Hard skeleton inside the soft rubber of an infant prosthetic hand. It joins wrist, thumb hinge and two fingers. Datum: centre of the wrist face, z up, palm toward −x, mm.

- Wrist stud: flange 21 across with flats 17 apart facing ±x, top at z = 3. The flats carry wrist torque.
- Its screw comes in from −x, then goes down on the z axis: 90° head, 12 across, top at z = 5.
- Thumb axle: along y at x = 8, z = 16; 4.45 diameter, 17.6 long, tapered over the last 0.8 at both ends, with an M2.5 screw in each end. It goes in from −y.
- Thumb hub with bearing: 11.8 wide, centred on y = 0. It enters from −x and swings 36°. A grown hand can force the thumb sideways, along y, with 90 N at 43 from the axle.
- Thumb's elastic cord: 3.3 thick when taut, at y = 0. It lies on the hub's rim, 5 from the axle's centre, runs round behind it as far as x = 16.3, and goes down through the screw.
- Thumb stop: pushes toward +x at x = 13, z = 24 to 25.3, with 530 N.
- Fingers to stiffen: centred on y = 1.5 and 12.5, about 10 to 12 thick, rising near x = 13 to z = 54, then arching to x = −14, z = 63. 60 N on the knuckles.
- Washed in water; 300 a year.

One stiff piece has to hold a hinge, a wrist joint and two fingers. At 300 a year it is milled from 6061-T6 and anodised.

The frame is a fork 19 mm wide with a 12 mm gap, which leaves the hub 0.2 mm of play and each cheek 3.5 mm. In front the gap widens to 12.6 mm, so the 12 mm screw head passes; a 45° funnel then leads the hub in. Behind the axle a bridge joins the cheeks, and its wall hangs down to z = 24 to meet the thumb's stop.

The axle's holes are reamed in line from the near side. The far one stops 1.5 mm short of the outer face, so a screw can clamp the axle against that wall. With 90 N sideways on the thumb, the axle presses on each cheek with about 276 N (90 × 43 / 14). The far seat is reamed 1.5 mm deep, but the axle's taper leaves 1.2 mm to bear. That makes about 52 MPa (276 / (4.45 × 1.2)), which 6061-T6 bears easily.

Two rails, 17.1 mm apart, hold the stud's flats. Two bones, each 4 mm wide and about 3.5 mm deep or more, follow the fingers to x = −7. With 60 N at their ends they see about 50 MPa. A 6 mm cross hole keys the rubber.

The part in FreeCAD (millimetres):

```python
"""Core."""

import math
import FreeCAD as App
import Part
from FreeCAD import Vector

WRIST_D = 33
PIVOT_X, PIVOT_Z = 8, 16
SLOT_TOP = 30  # top of the rubber's slot, through which the thumb comes in
LIP_X = -13  # the way through the core is cut out to here, past the core's front
SILL_X = -8  # behind this the rubber's roof over the thumb rises
VAULT = [(SILL_X, SLOT_TOP), (-2, 33), (3, 33), (7, 29)]  # x, z of that roof; the last z is also the underside of the core's bridge
FLANGE_T = 2.5
FLANGE_AF = 17  # two flats lie between the core's rails and carry the wrist's torque both ways
FLANGE_SINK = 0.5
EDGE = 0.3
FITTING_D = 8  # shank of the wrist stud's screw, called the fitting below
HEAD_D = 12
HEAD_T = 2.8
CORE_W, GAP_W = 19, 12  # over the cheeks, and between them
CORE_FOOT, CORE_FLOOR = FLANGE_SINK + FLANGE_T, 5
RAIL_H, RAIL_GAP = 2, FLANGE_AF + 0.1
CORE_FRONT, CORE_BOTTOM = -11, CORE_FOOT - RAIL_H
CORE_CORNERS = [(-CORE_FRONT, CORE_BOTTOM, 0.5), (-CORE_FRONT, 6, 10), (16.5, 24, 15), (15.5, 55, 12), (3.5, 63, 15), (-7, 64, 1.5), (-7, 60.5, 1.5), (2, 59.5, 12),
                (11, 53.5, 9), (11, 33, 5.5), (7, 26, 5.5), (CORE_FRONT, 26, 3), (CORE_FRONT, CORE_BOTTOM, 0.5)]
BONE_Y, BONE_W = (1.5, 12.5), 4  # middle and index finger; their last 9 mm stay soft
KNUCKLE_Z, FORK_Z = 34, 39  # the bones leave the frame, and part from each other
CORE_KEY, CORE_KEY_D = (-3, 16), 6  # a hole that keys the soft body
HALL_W, HALL_X, WINDOW_R = 12.6, 2.5, 3  # in front the slot is wide enough for the fitting's head; a 45 degree funnel leads on to the cheeks
WALL_Z = 24  # a wall hangs from the bridge down to here, and meets the thumb's stop
CORE_HOLE, POCKET_D = 10.2, HEAD_D + 0.2  # the head's seat lies between these two
PIVOT_D = 4.5
AXLE_WALL, SCREW_HOLE = 1.5, 2.7  # the axle stops in a blind seat of the far cheek, and the far screw clamps it to this wall
UNREAMED_D, UNREAMED_L = PIVOT_D - 0.2, 0.5  # the foot of that seat
EYE_R = 5  # the rim of the thumb's hub, on which the cord lies
HEAD_Z = CORE_FLOOR - HEAD_T
SEAT_Z, POCKET_Z = (HEAD_Z + (d - FITTING_D) / 2 for d in (CORE_HOLE, POCKET_D))  # the two rims of the head's seat
ROOF_Z = VAULT[-1][1]  # the bridge's underside
WALL_X = PIVOT_X + EYE_R


def core_outline():
    """Side view of the core."""
    points = [Vector(x, 0, z) for x, z, _ in CORE_CORNERS]
    arcs = []
    for i, (_, _, radius) in enumerate(CORE_CORNERS):
        corner = points[i]
        back = (points[i - 1] - corner).normalize()
        ahead = (points[(i + 1) % len(points)] - corner).normalize()
        inward = (back + ahead).normalize()
        half = back.getAngle(ahead) / 2
        reach = radius / math.tan(half)
        middle = corner + inward * (radius / math.sin(half) - radius)
        arcs.append((corner + back * reach, middle, corner + ahead * reach))
    edges = []
    for i, arc in enumerate(arcs):
        edges.append(Part.LineSegment(arcs[i - 1][2], arc[0]).toShape())
        edges.append(Part.Arc(*arc).toShape())
    return Part.Face(Part.Wire(edges))


def window_section(start, end, width, top=ROOF_Z):
    """A stretch of the way through the core, from one x to another."""
    box = Part.makeBox(end - start, width, top - CORE_FLOOR, Vector(start, -width / 2, CORE_FLOOR))
    return box.makeFillet(WINDOW_R, [e for e in box.Edges if abs(e.tangentAt(e.FirstParameter).x) > 0.9])


def window():
    """The way through the core: the wide hall, the funnel, the gap between the cheeks, and the passage under the wall."""
    funnel = WINDOW_R / 2
    hall = window_section(LIP_X, HALL_X + funnel, HALL_W)
    hall = hall.makeChamfer(funnel, [e for e in hall.Edges if e.BoundBox.XMin > HALL_X])
    gap = window_section(0, WALL_X, GAP_W)
    passage = window_section(0, WRIST_D, GAP_W, WALL_Z)
    return hall.fuse(gap).removeSplitter().fuse(passage).removeSplitter()


def head_pocket():
    """The room for the fitting's head, open upward. The middle finger's bone lies over it, so it is cut from below, through the 10.2 mm hole."""
    top = CORE_FLOOR + WINDOW_R
    seat = Part.makeCone(CORE_HOLE / 2, POCKET_D / 2, POCKET_Z - SEAT_Z, Vector(0, 0, SEAT_Z))
    return seat.fuse(Part.makeCylinder(POCKET_D / 2, top - POCKET_Z, Vector(0, 0, POCKET_Z)))


def front_view(near, far, top):
    """Front view: the frame and the two bones."""
    left, right = near + BONE_W, far - BONE_W
    spring = FORK_Z + (right - left) / 2
    corners = [(right, spring), (right, top), (far, top), (far, KNUCKLE_Z), (CORE_W / 2, KNUCKLE_Z), (CORE_W / 2, 0),
               (-CORE_W / 2, 0), (-CORE_W / 2, KNUCKLE_Z), (near, KNUCKLE_Z), (near, top), (left, top), (left, spring)]
    points = [Vector(-WRIST_D, y, z) for y, z in corners]
    fork = Part.Arc(points[-1], Vector(-WRIST_D, (left + right) / 2, FORK_Z), points[0]).toShape()
    return Part.Face(Part.Wire(Part.makePolygon(points).Edges + [fork]))


def make_core():
    near, far = BONE_Y[0] - BONE_W / 2, BONE_Y[1] + BONE_W / 2
    top = max(z for _, z, _ in CORE_CORNERS) + 1
    along_y = Vector(0, 1, 0)

    side = core_outline().translated(Vector(0, -WRIST_D, 0)).extrude(Vector(0, 2 * WRIST_D, 0))
    side = side.cut(Part.makeCylinder(CORE_KEY_D / 2, 2 * WRIST_D, Vector(CORE_KEY[0], -WRIST_D, CORE_KEY[1]), along_y))
    core = side.common(front_view(near, far, top).extrude(Vector(2 * WRIST_D, 0, 0))).removeSplitter()
    core = core.cut(window()).removeSplitter()

    # the axle's holes, in line from the near cheek
    cheek = Vector(PIVOT_X, -CORE_W / 2, PIVOT_Z)
    core = core.cut(Part.makeCylinder(PIVOT_D / 2, CORE_W - AXLE_WALL - UNREAMED_L, cheek, along_y))
    core = core.cut(Part.makeCone(PIVOT_D / 2 + EDGE, PIVOT_D / 2, EDGE, cheek, along_y))
    core = core.cut(Part.makeCylinder(UNREAMED_D / 2, CORE_W - AXLE_WALL, cheek, along_y))
    core = core.cut(Part.makeCylinder(SCREW_HOLE / 2, CORE_W, cheek, along_y))

    core = core.cut(Part.makeBox(RAIL_GAP, WRIST_D, 2 * CORE_FOOT, Vector(-RAIL_GAP / 2, -WRIST_D / 2, -CORE_FOOT)))  # between the rails
    core = core.cut(Part.makeCylinder(CORE_HOLE / 2, SEAT_Z))
    core = core.cut(head_pocket())
    return core.removeSplitter()


result = make_core()
Part.show(result)
```
